Behind the nose opening of a toy police car we need a grille that also carries the hand sensor. The datum is the screw hole in the middle of the sensor board's front face; the board is 23 × 12. An infrared emitter, on the car's right, and its receiver look forward 6 to either side, 0.3 higher, and no light may leak from one to the other inside the car. The frame offers two upright tabs with screw slots, 35.5 to each side, 4.5 lower, their front faces 19.6 behind the datum. The opening is 95 wide and sweeps back 24 from its middle to its ends. Its lower edge is 6.5 below the datum in the middle and 14.5 below at the ends. Its upper edge is the underside of the hood, where the grille stands about 2.8 above the datum in the middle and 10.8 above at the ends. Yearly need: 100,000.

The grille is a swept plate, 2 mm deep fore and aft, that follows the opening. I mould it in black ABS and draw it forward, so that bars and bosses all lie along one direction.

Two 5.6 mm bosses reach back to the frame's tabs, and a 4.4 mm boss in the middle takes the board's screw. All three have cored pilots for thread-forming screws.

The sensor looks out through two tapered holes of 4.4 mm. A tube 6.6 across surrounds the emitter's hole and ends 0.8 in front of the board, and a short rib stands beside it toward the receiver. Without them, light scattered behind the plate would reach the receiver and count as a hand. The tube alone would still let light out sideways through the 0.8 gap, so I stick a ring of black foam on its end, 6.6 outside, 4.4 inside and 1.2 thick, which the board presses down to 0.8 as it is screwed on. A tube moulded right up to the board would leave a slit if it came out shorter than the screw's boss, and tilt the board if it came out longer; the foam takes up that difference.

In front stand bars 1.4 to 1.6 high, three on each side and one in the middle, with two upright fangs.

The part in CadQuery (millimetres):

```python
"""Grille, drawn where it lies in the car: x to the left, y to the tail, z up, origin on the floor under the rear axle.
The brief's datum, the screw hole in the sensor board's front face, is at (0, -262.6, 31.5)."""

import math
import cadquery as cq

WALL = 1.7
LEAD_IN = 0.3
PILOT = 2.1
BOSS = 5.6
SMALL_PILOT = 1.6
SMALL_BOSS = 4.4
NOSE = [
    (-284, 29.5, (8, 29.2), (28, 26), (49, 21), (58, 15), 60),
    (-265, 41, (11, 40.5), (35, 36.5), (51, 33), (61, 27), 63),
    (-247, 50.5, (14.5, 50), (42, 44), (53, 46), (65, 37), 67),
    (-230, 57, (17, 56), (44, 51), (56, 54.5), (69, 45), 71),
    (-210, 63, (19, 62), (45, 58), (58, 60), (72, 50), 74),
    (-190, 66, (20, 65), (47, 62), (60, 63), (73, 53), 75.5),
    (-178, 67, (20, 66), (48, 63), (61, 63.5), (73.5, 53), 75.5),
]
NOSE_BULGE = (-0.02, 0, 0.09, 0)  # how far each panel stands out of its chord, in chords
SKIN_FOOT = 6
NOSE_SILL_Z = 17
GRILLE_EDGE = [(0, -273), (22, -264.5), (47.2, -248.6)]
GRILLE_SCREW = (35.5, 27)
BOARD_T = 1.6
SENSOR_Y = -261
SENSOR_Z = 31.5
SENSOR_EYE = (6, 0.3)


def inset(points, by):
    """The same corners, with every side moved inward."""
    spots = [complex(*p) for p in points]
    way = math.copysign(1, sum((a.conjugate() * b).imag for a, b in zip(spots, spots[1:] + spots[:1])))
    moved = []
    for k, spot in enumerate(spots):
        a, b = spot - spots[k - 1], spots[(k + 1) % len(spots)] - spot
        a, b = a / abs(a), b / abs(b)
        spot += 1j * way * by * (a + b) / (1 + (a.conjugate() * b).real)
        moved.append((spot.real, spot.imag))
    return moved


def both(half):
    """A whole outline from its left half."""
    return [*half, *((-u, v) for u, v in reversed(half) if u)]


def oblong(u0, u1, v0, v1):
    return [(u0, v0), (u1, v0), (u1, v1), (u0, v1)]


def prism(points, start, end, draft):
    """An (x, z) outline drawn out toward the nose from y = -start to y = -end, narrowing toward the end."""
    narrow = inset(points, (end - start) * math.tan(math.radians(draft)))
    wires = [cq.Wire.makePolygon([(u, -at, v) for u, v in corners], close=True) for corners, at in ((points, start), (narrow, end))]
    return cq.Workplane(obj=cq.Solid.makeLoft(wires, True))


def post(at, d, start, end, draft):
    """A round boss, peg or hole along y, d across at its start."""
    foot = cq.Plane(origin=(at[0], -start, at[1]), xDir=(1, 0, 0), normal=(0, math.copysign(1, start - end), 0))
    length = abs(end - start)
    cone = cq.Solid.makeCone(d / 2, d / 2 - length * math.tan(math.radians(draft)), length)
    return cq.Workplane(obj=cone.moved(foot.location))


def between(rows, y):
    """The numbers of a table of rows at y, on curves that never overshoot them."""
    rates = [[(v - u) / (b[0] - a[0]) for u, v in zip(a, b)] for a, b in zip(rows, rows[1:])]
    slopes = [rates[0], *([2 * p * q / (p + q) if p * q > 0 else 0 for p, q in zip(a, b)] for a, b in zip(rates, rates[1:])), rates[-1]]
    k = min(max(sum(r[0] <= y for r in rows) - 1, 0), len(rows) - 2)
    h = rows[k + 1][0] - rows[k][0]
    t = (y - rows[k][0]) / h
    return [(1 + 2 * t) * (1 - t) ** 2 * a + t * (1 - t) ** 2 * h * p + t * t * (3 - 2 * t) * b + t * t * (t - 1) * h * q for a, b, p, q in zip(rows[k], rows[k + 1], slopes[k], slopes[k + 1])]


def panels(rows, bulges, y):
    """Start, middle and end of each panel of the left half at y, as x + iz."""
    row = between([(r[0], r[1], *(v for crease in r[2:-1] for v in crease), r[-1], SKIN_FOOT) for r in rows], y)
    creases = [complex(x, z) for x, z in zip(row[2::2], row[3::2])]
    return [(-creases[0].conjugate(), 1j * row[1], creases[0]), *((a, (a + b) / 2 + 1j * bulge * (b - a), b) for a, b, bulge in zip(creases, creases[1:], bulges))]


def section(rows, bulges, y, depth):
    """The cross-section at y of the surface that lies depth under the skin."""
    sunk = []
    for now, before, after in zip(*(panels(rows, bulges, y + step) for step in (0, -3, 3))):
        a, m, b = now
        normals = [1j * way / abs(way) for way in (4 * m - 3 * a - b, b - a, 3 * b + a - 4 * m)]
        sunk.append([(p, n, depth * math.hypot(1, ((v - u) / 6 * n.conjugate()).real)) for p, n, u, v in zip(now, normals, before, after)])
    creases = []
    for (p, n, d), (_, o, e) in zip([s[2] for s in sunk], [s[0] for s in sunk[1:]]):
        turn = (n.conjugate() * o).imag
        creases.append(p - (d + e) / 2 * (n + o) / (1 + (n.conjugate() * o).real) - 1j * (n + o) / abs(n + o) * (e - d) * turn / (turn**2 + 0.1))
    creases.append(sunk[-1][2][0] - sunk[-1][2][2] - 1j * depth)
    spans = [(-creases[0].conjugate(), sunk[0][1][0] - 1j * sunk[0][1][2], creases[0])]
    for a, b, s in zip(creases, creases[1:], sunk[1:]):
        spans.append((a, (a + b) / 2 + s[1][1] * ((s[1][0] - s[1][1] * s[1][2] - (a + b) / 2) * s[1][1].conjugate()).real, b))
    spans = [tuple(-p.conjugate() for p in reversed(s)) for s in reversed(spans[1:])] + spans
    edges = [cq.Edge.makeBezier([cq.Vector(p.real, y, p.imag) for p in (a, 2 * m - (a + b) / 2, b)]) for a, m, b in spans]
    return cq.Wire.assembleEdges([*edges, cq.Edge.makeLine(edges[-1].endPoint(), edges[0].startPoint())])


def skin(depth):
    """The solid under the surface that lies depth below the nose's skin."""
    count = 9
    first, last = NOSE[0][0] - depth / 4, NOSE[-1][0] + depth / 4
    sections = [section(NOSE, NOSE_BULGE, first + (last - first) * k / (count - 1), depth) for k in range(count)]
    return cq.Workplane(obj=cq.Solid.makeLoft(sections))


def lead_in(at, d, mouth, inward):
    """The chamfer at the mouth of a bore."""
    way = math.copysign(1, inward)
    return post(at, d + 2 * LEAD_IN + 0.2, mouth - 0.1 * way, mouth + (LEAD_IN + 0.2) * way, 45)


def pilot(at, d, mouth, floor):
    """The cored hole for a thread-forming screw."""
    return post(at, d + 0.06, mouth + math.copysign(1, mouth - floor), floor, 0.55).union(lead_in(at, d, mouth, floor - mouth))


SPLITTER_TOP = [(19.2, 25), (20.8, 19.2), (47, NOSE_SILL_Z)]


def grille_band(front, back):
    """A strip that runs with the grille's edge across the whole width."""
    whole = [*((-x, y) for x, y in GRILLE_EDGE[:0:-1]), *GRILLE_EDGE]
    points = [*((x, y + front) for x, y in whole), *((x, y + back) for x, y in reversed(whole))]
    return cq.Workplane("XY", origin=(0, 0, 10)).polyline(points).close().extrude(50)


face = both([*((x + 0.15, z + 0.1) for x, z in SPLITTER_TOP), (46.6, 50)])
fang = [(21.4, -263, 19.5), (24.2, -263, 19.5), (21.9, -276, 19.8), (23.4, -276, 19.8), (21.9, -275.5, 21.3), (23.4, -275.5, 21.3), (21.4, -263, 34), (24.2, -263, 34)]
fang_sides = [(0, 1, 3, 2), (2, 3, 5, 4), (4, 5, 7, 6), (6, 7, 1, 0), (0, 2, 6), (2, 4, 6), (3, 1, 7), (5, 3, 7)]
eyes = [(way * SENSOR_EYE[0], SENSOR_Z + SENSOR_EYE[1]) for way in (-1, 1)]

# face and slats, trimmed under the nose
part = grille_band(0, 2).intersect(prism(face, 245, 275, 0.55))
for way in (-1, 1):
    for z in (24, 29.5, 35):
        part = part.union(grille_band(-1.6, 1).intersect(prism(oblong(way * 26, way * 45, z, z + 1.7), 246, 266, 0.55)))
part = part.union(grille_band(-1.6, 1).intersect(prism(oblong(-20, 20, 25.7, 27.3), 262, 276, 0.55)))
part = part.intersect(skin(WALL + 0.15))

# fangs and screw bosses
fang_faces = [cq.Face.makeFromWires(cq.Wire.makePolygon([fang[k] for k in side], close=True)) for side in fang_sides]
left_fang = cq.Workplane(obj=cq.Solid.makeSolid(cq.Shell.makeShell(fang_faces)))
left_boss = post(GRILLE_SCREW, BOSS, 243, 262, -0.6).intersect(grille_band(1, 30))
for feature in (left_fang, left_boss):
    part = part.union(feature).union(feature.mirror("YZ"))

# sensor boss and shroud
behind = grille_band(1, 30)
under_nose = skin(WALL + 0.3)
for feature in (
    post((0, SENSOR_Z), SMALL_BOSS, BOARD_T - SENSOR_Y, 275, -0.6),
    post(eyes[0], 6.6, BOARD_T + 0.8 - SENSOR_Y, 275, -0.6),  # with a foam ring in the 0.8 between tube and board, keeps the emitter's light from the receiver
    prism(oblong(-4, -1.5, SENSOR_Z - 1, SENSOR_Z + 1), BOARD_T + 0.9 - SENSOR_Y, 275, -0.6),
):
    part = part.union(feature.intersect(behind).intersect(under_nose))

# screw holes and the sensor's eyes
screw_hole = pilot(GRILLE_SCREW, PILOT, 243, 252.5)
part = part.cut(screw_hole).cut(screw_hole.mirror("YZ"))
part = part.cut(pilot((0, SENSOR_Z), SMALL_PILOT, BOARD_T - SENSOR_Y, 269.5))
for at in eyes:
    part = part.cut(post(at, 4.4, 262, 280, 0.6))

result = part
```
